Users may run a hose bundle up the outside of a robot. This part guides the bundle where it leaves the rotating turret.

- It stands on a flat, level pad 66 mm wide, which has two M6 tapped holes 26 mm apart and 10 mm deep.
- The hose passes horizontally, square to the line of the holes, 42 mm above the pad and midway between them. The guide's outer face stands 20 mm from that line.
- A bought rubber grommet lines the passage. It fits a 40 mm hole in 4 mm material, and its rim is 48 mm across.
- An M12 lifting eyebolt, 54 mm across its ring, is screwed in beside the pad to move the robot, and taken out for work. Its axis stands 48 mm from the middle between the holes, measured along their line, and 23 mm behind the guide's outer face. Its seat lies 7.5 mm below the pad, and the middle of its ring 26 mm above the seat.
- Allow for a hose pull of 100 N in any direction.
- Coolant splashes and grinding dust.
- 400 a year.

The grommet wants a 40 mm hole in 4 mm material, standing square to a flat pad. That is an angle from one piece of sheet: laser-cut, bent once and painted. At 400 a year it needs no tool of its own. I use S235, which bends easily to the 4 mm inside radius.

The wall is 52 mm wide and 74 mm high, so 6 mm of metal stays on either side of the eye and 12 mm above it. The upper corners are rounded to R12, as hoses and hands pass there.

The lifting eyebolt sets the width, as its ring needs 27 mm to turn. The edge of a 62 mm wall would be √(17² + 19²) = 25.5 mm from the eyebolt's axis, and the ring would strike it by 1.5 mm. At 52 mm the edge is √(22² + 19²) = 29.1 mm away and clears the ring by 2 mm, and the grommet's rim still bears all round. The foot's top lies 26 − 7.5 − 4 = 14.5 mm below the middle of the ring, where the ring still needs √(27² − 14.5²) = 22.8 mm. A foot 52 mm wide to its end would be 22 mm from the axis, so from 12 mm behind the wall's outer face on it is only 44 mm wide. Its nearest corner is then √(22² + 11²) = 24.6 mm away, and clears the ring by 1.8 mm.

The pad is in the ring's way too. It begins 48 − 33 = 15 mm from the axis, and its face lies 26 − 7.5 = 18.5 mm below the middle of the ring, where the ring needs √(27² − 18.5²) = 19.7 mm. I ask the turret's designer to cut the pad back to 22 mm from the axis, 5 mm deep. The foot still stands wholly on what is left.

A pull of 100 N at 42 mm gives 4.2 N m at the bend. The section modulus is 52 × 4² / 6 = 139 mm³, so the stress is about 30 MPa. Across the foot's holes the modulus is (44 − 2 × 6.6) × 4² / 6 = 82 mm³, and the stress about 51 MPa.

The foot is 34 mm long. Its two 6.6 mm holes lie 20 mm from the wall's outer face, which leaves room for the screw heads clear of the bend.

The model, in FreeCAD:

```python
"""Dress bracket. For the hose of a dress pack; until one is fitted, a blind grommet fills its eye. Its foot lies on z = 0, its wall's outer face on y = 0."""

import math

import FreeCAD as App
import Part
from FreeCAD import Vector

CLEAR = {3: 3.4, 4: 4.5, 5: 5.5, 6: 6.6, 8: 9, 10: 11, 12: 13.5}

DISC_PADS = [(-74, 66, -128), (16, 48, -146)]
DRESS_AT = (DISC_PADS[0][0], -96)
FOOT_SCREW = 13
BRACKET = 4
BEND_R = 4
DRESS_WIDTH, DRESS_FOOT, DRESS_HEIGHT, DRESS_EYE_Z, DRESS_GROMMET = 52, 34, 74, 42, (40, 48, 10)
DRESS_TAIL = (44, 12)  # the foot's width beside the lifting eyebolt, and how far behind the wall's outer face it begins
DRESS_WALL_Y, DRESS_RADIUS = DRESS_AT[1] - 20, 12


def point(y, z):
    """A point of the side profile."""
    return Vector(-DRESS_WIDTH / 2, y, z)


# Side profile, with both radii of the bend about one centre
bend = BRACKET + BEND_R
outer_mid = bend - (BEND_R + BRACKET) * math.sqrt(0.5)
inner_mid = bend - BEND_R * math.sqrt(0.5)
side = Part.Wire([
    Part.LineSegment(point(bend, 0), point(DRESS_FOOT, 0)).toShape(),
    Part.LineSegment(point(DRESS_FOOT, 0), point(DRESS_FOOT, BRACKET)).toShape(),
    Part.LineSegment(point(DRESS_FOOT, BRACKET), point(bend, BRACKET)).toShape(),
    Part.Arc(point(bend, BRACKET), point(inner_mid, inner_mid), point(BRACKET, bend)).toShape(),
    Part.LineSegment(point(BRACKET, bend), point(BRACKET, DRESS_HEIGHT)).toShape(),
    Part.LineSegment(point(BRACKET, DRESS_HEIGHT), point(0, DRESS_HEIGHT)).toShape(),
    Part.LineSegment(point(0, DRESS_HEIGHT), point(0, bend)).toShape(),
    Part.Arc(point(0, bend), point(outer_mid, outer_mid), point(bend, 0)).toShape(),
])
bracket = Part.Face(side).extrude(Vector(DRESS_WIDTH, 0, 0))

# The wall's top corners
corners = [
    e for e in bracket.Edges
    if e.CenterOfMass.z > DRESS_HEIGHT - 0.01 and abs(e.CenterOfMass.x) > DRESS_WIDTH / 2 - 0.01
]
bracket = bracket.makeFillet(DRESS_RADIUS, corners)

cuts = []
for way in (1, -1):  # room for the eyebolt's ring to turn
    middle = way * (DRESS_TAIL[0] + DRESS_WIDTH) / 2
    cuts.append(Part.makeBox(DRESS_WIDTH, DRESS_FOOT, 3 * BRACKET,
                             Vector(middle - DRESS_WIDTH / 2, DRESS_TAIL[1], -1.5 * BRACKET)))

# The hose's eye
cuts.append(Part.makeCylinder(DRESS_GROMMET[0] / 2, BRACKET + 2, Vector(0, -1, DRESS_EYE_Z), Vector(0, 1, 0)))

# The foot's screws
for way in (1, -1):
    cuts.append(Part.makeCylinder(CLEAR[6] / 2, BRACKET + 2,
                                  Vector(way * FOOT_SCREW, DRESS_AT[1] - DRESS_WALL_Y, -1)))

result = bracket.cut(cuts).removeSplitter()
Part.show(result)
```
